Two lengthwise beams carry the belt deck of a baggage vehicle; design one that fits both places.

The deck's end plates stand 934 mm apart, inner face to inner face. Take the front one as x = 0. The beam ties them together and must keep them in line to a few tenths, because the belt's drive roller runs in bearings on both. It lies on a thin pan, and below that the vehicle holds it by one M8 screw at x = 283.5 and one at 728.5. The pan itself hangs on M5 screws at x = 90 and 870. The belt's return run passes 81 mm above the pan, so stay under it.

The deck weighs 58 kg and carries a 50 kg bag. The worst case is a person sitting on the front end: 1,000 N, 39 mm ahead of the front plate, perhaps all on one beam. Bags drip on it.

Sitting on the end bends the beam over its front M8 screw: 1,000 N × 322 mm = 322 N m. A solid 6061-T6 bar, 20 wide and 40 high, has 5,300 mm³. The tapped hole enters from below and cuts that to about 3,600 mm³, so the real stress is 90 MPa, well under the alloy's yield.

A solid bar also lets every thread go straight into it; a hollow section would need inserts. At 40 mm high it stays far below the belt's return run.

Each end is sawn square and gets two M8 threads, 19 mm apart, which hold the end plate upright. Between them a 3.1 mm hole takes a dowel. The screws clear their holes by a millimetre and can't align anything; the pins in both beams do that. From below come two M8 threads for the vehicle and two M5 for the pan. Sawing, drilling and tapping are all it needs, then anodising against the wet.

The part in OpenSCAD (millimetres):

```openscad
/* Deck beam. It is drawn about its middle, 467 behind the front plate's inner face, with z = 0 on its underside.
The constants count from the vehicle's origin, on the floor and 490 behind that face. */

$fn = 96;
eps = 0.01;

SKIN = 1.52;
SHEET = 1.9;
PITCH = [[5, 0.8], [8, 1.25]];
SIDES = [1, -1];  // the beam's rear and front ends
PEDESTAL_X = 16;
PEDESTAL_L = 388;
DECK_Z = 251;
BULKHEAD_X = PEDESTAL_L / 2 - SKIN;
CLEAT_BOLT_OUT = 30;
DECK_FRONT = -490;
DECK_REAR = 444;
DECK_X = (DECK_FRONT + DECK_REAR) / 2;
DECK_L = DECK_REAR - DECK_FRONT;
DECK_BEAM = [20, 40];
PAN_SCREW_X = [-400, 380];
BEAM_SCREW_Z = [DECK_Z + SHEET + 11, DECK_Z + SHEET + 30];
BEAM_DOWEL_Z = (BEAM_SCREW_Z[0] + BEAM_SCREW_Z[1]) / 2;  // a pin in each end of both beams sets the end plates, and so the drive roller's bearings, in line
DOWEL = [3, 12];
DOWEL_FIT = 3.1;
DECK_BOLT_X = [for (e = [-1, 1]) PEDESTAL_X + e * (BULKHEAD_X + CLEAT_BOLT_OUT)];
BEAM_DOWEL_DEPTH = DOWEL[1] / 2 + 2;

// A place on an end face, its z pointing out of the face.
module end_seat(e, z)
    translate([e * DECK_L / 2, 0, z - DECK_Z - SHEET])
        rotate([0, e * 90, 0])
            children();

// A place on the underside, its z pointing down.
module under_seat(x)
    translate([x - DECK_X, 0, 0])
        rotate([180, 0, 0])
            children();

// A round hole down from z = 0.
module hole(d, depth)
    translate([0, 0, -depth])
        cylinder(d = d, h = depth + eps);

// A tapped blind hole, drilled three pitches deeper.
module blind_thread(d, depth) {
    pitch = lookup(d, PITCH);
    hole(d, depth);
    hole(round((d - pitch) * 10) / 10, depth + 3 * pitch);
}

module dowel_hole(d, depth)
    rotate_extrude()
        polygon([
            [0, -depth - 0.3 * d],  // the drill's point
            [d / 2, -depth],
            [d / 2, eps],
            [0, eps]
        ]);

difference() {
    translate([-DECK_L / 2, -DECK_BEAM[0] / 2, 0])
        cube([DECK_L, DECK_BEAM[0], DECK_BEAM[1]]);

    for (e = SIDES) {
        for (z = BEAM_SCREW_Z)
            end_seat(e, z) blind_thread(8, 22);
        end_seat(e, BEAM_DOWEL_Z) dowel_hole(DOWEL_FIT, BEAM_DOWEL_DEPTH);
    }

    for (x = DECK_BOLT_X)
        under_seat(x) blind_thread(8, 23);
    for (x = PAN_SCREW_X)
        under_seat(x) blind_thread(5, 12);
}
```
